A belt countershaft is held together by one M5 screw in its end, tightened to 8 N m. The screw must clamp two pulleys and the inner rings of two 6001 bearings against the shaft's head, and this piece passes its force on. The shaft is 12 mm across and ends 1 mm below the face of the upper bearing. The bearing's inner ring measures 12 to about 17 mm there, and its seal and outer ring, which stand still, begin at 17.7 mm. The screw's head is 8.5 mm across, and its shank is 12 mm long. The assembly turns at up to about 1,200 rpm, indoors. Make 400 a year.

The screw's head is smaller than the 12 mm hole in the bearing, so the clamping force has to cross from one to the other through this washer. At 8 N m that is about 9 kN.

It is turned from C45 bar, 16 mm across. This covers most of the inner ring and stays 0.85 mm short of the standing parts. The edge of the bearing's bore is rounded by at least 0.3 mm. With the washer's own 0.3 mm chamfer that leaves a ring from about 12.6 to 15.4 mm to bear on, about 62 mm², at 9,000/62 = 145 MPa. The pressure is highest under the screw's head, at 9,000/33 = 273 MPa.

The thickness is 4 mm, because it is unsupported over the shaft's end, where there is 1 mm of air. Of the screw's 12 mm, 7 mm are left for the thread. The hole is 5.5 mm, a plain clearance for M5. Both faces are flat, so it can go on either way up.

CAD program (build123d, mm):

```python
"""Countershaft washer."""

from build123d import *

CLEAR = {3: 3.4, 4: 4.5, 5: 5.5, 6: 6.6, 8: 9, 12: 13.5}
LEAD_IN = 0.5
END_WASHER_D, END_WASHER_T = 26, 4
SPACER_D = 16


def half_section(*points):
    with BuildSketch(Plane.XZ) as section:
        Polygon(*points, align=None)
    return section.sketch


def rim(d, z0, z1, edge=LEAD_IN):
    """Outline of a diameter with both edges chamfered; a negative edge suits a bore."""
    return [(d / 2 - edge, z0), (d / 2, z0 + abs(edge)), (d / 2, z1 - abs(edge)), (d / 2 - edge, z1)]


def turned(outside, inside):
    revolve(half_section(*outside, *inside[::-1]), Axis.Z)


END_WASHER = (rim(END_WASHER_D, 0, END_WASHER_T), [(CLEAR[5] / 2, 0), (CLEAR[5] / 2, END_WASHER_T)])
SHAFT_WASHER = (rim(SPACER_D, 0, END_WASHER_T, 0.3), END_WASHER[1])

with BuildPart() as washer:
    turned(*SHAFT_WASHER)

result = washer.part
```
